Each leg of a toy robot has a closed gearbox with its motor inside. This is the half toward the robot's right; one shape serves both legs, so the wheel is on the far side in the left leg and on this side in the right. Datum: the axle on the plane between the halves. Positions are mm forward/up; depths are from that plane.

- Axle: 2.5 mm, running. It ends at depth 9.5 in the left leg and runs on to the wheel in the right. Its gear's face is at 4.5; the gear's 5.5 mm hub ends at 7.
- Three fixed 2 mm shafts end at depth 8: 6/6, 15/6 and 13.4/14.9. Their gears end at depths 4.7, 0.8 and 4.1. The last is a crown gear, 14 mm across, pushed toward this half.
- Motor: axis upright, 13.4 forward; front face 28.1 up; 25 long, 20.1 × 15.1, the flats facing the halves. Front boss 6.1, rear boss 10. Two terminals, 2 wide, stand 4 out of the rear, 6.6 fore and aft of the motor's axis.
- The leg's shell has 3.2 mm holes at 21/3 and 13.4/45, starting at depth 9.25.
- The lid brings 2.3 mm screws at 24.8/12.5 and 3.5/19.5, seating 0.7 mm deep.
- Load: about 24 N on the axle's bearing, where the wheel is on this side.
- Greased; 200,000 a year.

The axle and the gear shafts are parallel to the pull, so one moulded half can hold them at exact centres. ABS is stiff enough here: 24 N on a 2.5 mm axle in a 1.5 mm wall is about 6 MPa, and the bore, 2.6 mm, runs in grease.

The fixed shafts sit in blind holes, 2.05 mm wide and 8.15 mm deep, so they cannot wander out. Each has a boss that also stops its gear, with a gap of 0.2 mm; the lid leaves as much at the other end, so the end play is 0.4 mm. Behind the crown gear the gap is only 0.05 mm, since the motor pinion would otherwise push it out of mesh. A thin post does the same job for the axle's gear.

The shaft at 15/6 stands 9 mm from the crown gear's centre, so its boss would all but touch the rim, which has a radius of 7 mm. It is cut back to leave 0.35 mm.

A rib across the box seats the motor's face, and the side walls hold its flats with 0.15 mm to spare. Two 3 mm pegs outside locate the box in the leg. A rebate round the edge takes the lid's lip and keeps grease in.

CAD program (CadQuery, mm):

```python
"""Gearbox base. y points up, and z is the depth from the plane between the halves.

It is drawn with x to the rear and the axle at (21, 11), and mirrored at the end: in the result x points forward and the axle is at (-21, 11).
"""

import math
import cadquery as cq

SEAM = 0.1  # the outer edge of each half stands back from the parting by this, and shows as a line
LIP_H, LIP_PLAY = 0.7, 0.1  # the half with the screw wells reaches this far past the parting, and seats in a rebate of the other
PIN_DRAFT = 0.75
BORE_DRAFT = 0.55
PLAY = 0.2  # between moulded faces that run
BOSS_D, PILOT_D = 5, 1.9
PIN_D = 3
WHEEL_AT = (21, 11)
MODULE = 0.5
SMALL_TEETH = 10
LARGE_TEETH = 26
AXLE_TEETH = 24
TRAIN_TURNS = (135, 180, 80)  # from the axle to each next shaft
SHAFT_D = 2
SHAFT_L = 16
AXLE_BORE = 2.6
CROWN_D, CROWN_CLEAR = 14, 0.35
CROWN_BACK = -4.1
SMALL_W, SECOND_AT, THIRD_AT = 4.3, 3.5, -0.4  # where wheel and pinion of each meet
AXLE_GEAR = (1, 4.5, 7)  # from the gearbox's middle into its base: teeth from, teeth to, hub's end
THRUST_AT, THRUST_D = (4.1, -20), 2  # posts on both sides of the axle gear: radius and angle from the axle
MOTOR_L = 25
MOTOR_SHAFT = 9
MOTOR_BOSS = (6.1, 1.6)
PINION_GAP = 4.2
GEARBOX = [(13, 2.6, 3), (29.5, 2.6, 4), (29.5, 14, 3), (23.2, 23.5, 2), (23.2, 34, 2), (19.4, 37, 1), (19.4, 65.7, 2), (-4.2, 65.7, 2), (-4.2, 36, 1), (-9.5, 27, 3), (-9.5, 17.5, 3), (0, 8, 3), (12, 8, 1)]
GEARBOX_HALF, GEARBOX_WALL = 9.2, 1.5
GEARBOX_SCREWS, GEARBOX_PEGS = [(-3.8, 23.5, LIP_H), (17.5, 30.5, LIP_H)], [(0, 14), (7.6, 56)]
MOTOR_CAP_BOSS = (10, 2.3)
TERMINAL_X = 6.6


def tan(degrees):
    return math.tan(math.radians(degrees))


def polar(at, r, degrees):
    return at[0] + r * math.cos(math.radians(degrees)), at[1] + r * math.sin(math.radians(degrees))


def rect(x0, x1, y0, y1):
    return [(x0, y0), (x1, y0), (x1, y1), (x0, y1)]


def outline(points, z, inset=0):
    """A closed wire at height z, moved inward by inset. Points run counterclockwise; a third number of a point is its own corner radius."""
    corners = []
    for k, point in enumerate(points):
        before, here, after = (cq.Vector(p[0], p[1], z) for p in (points[k - 1], point, points[(k + 1) % len(points)]))
        a, b = (here - before).normalized(), (after - here).normalized()
        mitre = cq.Vector(0, 0, 1).cross(a + b) * (1 / (1 + a.dot(b)))
        here = here + mitre * inset
        if len(point) > 2:
            convex = math.copysign(1, a.cross(b).z)
            radius = max(point[2] - convex * inset, 0.3)
            reach = radius * math.sqrt(mitre.Length**2 - 1)
            corners.append((here - a * reach, here + mitre.normalized() * (convex * radius * (mitre.Length - 1)), here + b * reach))
        else:
            corners.append((here,))
    edges = []
    for corner, following in zip(corners, [*corners[1:], corners[0]]):
        if len(corner) == 3:
            edges.append(cq.Edge.makeThreePointArc(*corner))
        edges.append(cq.Edge.makeLine(corner[-1], following[0]))
    return cq.Wire.assembleEdges(edges)


def pad(points, z0, z1, inset=0, draft=1.0, bevel=None):
    """The outline at z0, drawn to z1 and narrowing by the draft; bevel is (across, along) at the far end."""
    levels = [(z0, 0), (z1, 0)] if bevel is None else [(z0, 0), (z1 - bevel[1], 0), (z1, bevel[0])]
    wires = [outline(points, z, inset + more + (z - z0) * tan(draft)) for z, more in levels]
    return cq.Workplane(obj=cq.Solid.makeLoft(wires, True))


def post(at, tip, root, d):
    """A round post or core pin along z: d across at its tip, thickening toward its root."""
    length = abs(root - tip)
    return cq.Workplane(obj=cq.Solid.makeCone(d / 2, d / 2 + length * tan(PIN_DRAFT), length, cq.Vector(at[0], at[1], tip), cq.Vector(0, 0, root - tip)))


def half_bore(x, y, length, d):
    """A half shell's share of a bore along the parting; its sides run on through the lip."""
    r = d / 2
    return (
        cq.Workplane("XZ", origin=(x, y, 0))
        .moveTo(-r, 0)
        .threePointArc((0, r), (r, 0))
        .lineTo(r + 0.05, -2 * LIP_H)
        .lineTo(-r - 0.05, -2 * LIP_H)
        .close()
        .extrude(-length)
    )


def boss(at, tip, d=BOSS_D, pilot=PILOT_D):
    """A boss that stands on a shell's inside and is cored down to its wall, with a lead-in."""
    return (
        cq.Workplane("XZ", origin=(at[0], at[1], tip))
        .polyline([(pilot / 2 + 0.25, 0), (d / 2 - 0.3, 0), (d / 2, 0.3), (d / 2 + 40 * tan(PIN_DRAFT), 40), (pilot / 2 - 40 * tan(BORE_DRAFT), 40), (pilot / 2, 0.3)])
        .close()
        .revolve(360, (0, 0, 0), (0, 1, 0))
    )


THIRD = polar(WHEEL_AT, MODULE * (SMALL_TEETH + AXLE_TEETH) / 2, TRAIN_TURNS[0])
SECOND = polar(THIRD, MODULE * (SMALL_TEETH + LARGE_TEETH) / 2, TRAIN_TURNS[1])
CROWN = polar(SECOND, MODULE * (SMALL_TEETH + LARGE_TEETH) / 2, TRAIN_TURNS[2])
MOTOR_FACE = CROWN[1] + PINION_GAP + MOTOR_SHAFT


def gearbox_form(inset=0):
    """A half body starts at the seam; the room inside it reaches past the parting."""
    return pad(GEARBOX, -LIP_H if inset > 0 else SEAM, GEARBOX_HALF - inset, inset, bevel=None if inset else (0.5, 0.5))


def rebate():
    """The room for the other half's lip."""
    slab = cq.Workplane("XY", origin=(0, 0, -SEAM)).box(400, 400, SEAM + LIP_H, centered=(True, True, False))
    return gearbox_form((GEARBOX_WALL - LIP_PLAY) / 2).intersect(slab)


def gearbox_notches():
    end = MOTOR_FACE + MOTOR_L
    return [
        half_bore(CROWN[0], MOTOR_FACE - 3, 4, MOTOR_BOSS[0] + 0.1),
        half_bore(CROWN[0], end - 1, 5, MOTOR_CAP_BOSS[0] + PLAY),
        pad(rect(CROWN[0] - TERMINAL_X - 1, CROWN[0] + TERMINAL_X + 1, end - 1, end + 4), -1, 2),
    ]


def gearbox():
    """It is greased before it is closed.
    Bosses leave each gear PLAY at each end, but back the crown gear closely against the pinion's push."""
    wall = GEARBOX_HALF - GEARBOX_WALL
    ends = (0.05 - PLAY - CROWN_BACK, SMALL_W - SECOND_AT, SMALL_W - THIRD_AT)
    inside = [post(at, end + PLAY, 12, 3.9) for at, end in zip((CROWN, SECOND, THIRD), ends)]
    inside[1] = inside[1].cut(post(CROWN, PLAY - CROWN_BACK + 0.3, 0, CROWN_D + 2 * CROWN_CLEAR))  # room for the crown gear's rim
    inside.append(pad(rect(GEARBOX[7][0] + 0.5, GEARBOX[6][0] - 0.5, MOTOR_FACE - 1.4, MOTOR_FACE - 0.15), -2, 12, draft=-PIN_DRAFT))  # the motor's seat
    inside += [boss(screw, screw[2]) for screw in GEARBOX_SCREWS]
    inside.append(post(polar(WHEEL_AT, *THRUST_AT), PLAY + AXLE_GEAR[1], 12, THRUST_D))

    room = gearbox_form(GEARBOX_WALL)
    for shape in inside:
        room = room.cut(shape)

    pegs = (
        cq.Workplane("XY", origin=(0, 0, wall + 1))
        .pushPoints(GEARBOX_PEGS)
        .circle(PIN_D / 2)
        .extrude(GEARBOX_HALF + 3 - (wall + 1))
        .faces(">Z")
        .chamfer(0.4)
    )
    shafts = (
        cq.Workplane("XY", origin=(0, 0, -1))
        .pushPoints([CROWN, SECOND, THIRD])
        .circle((SHAFT_D + 0.05) / 2)
        .extrude(SHAFT_L / 2 + 0.15 + 1)
    )
    axle = cq.Workplane("XY").center(*WHEEL_AT).circle(AXLE_BORE / 2).extrude(12)

    half = gearbox_form().cut(room).union(pegs).cut(rebate()).cut(shafts).cut(axle)
    for notch in gearbox_notches():
        half = half.cut(notch)
    return half


result = gearbox().mirror("YZ")
```
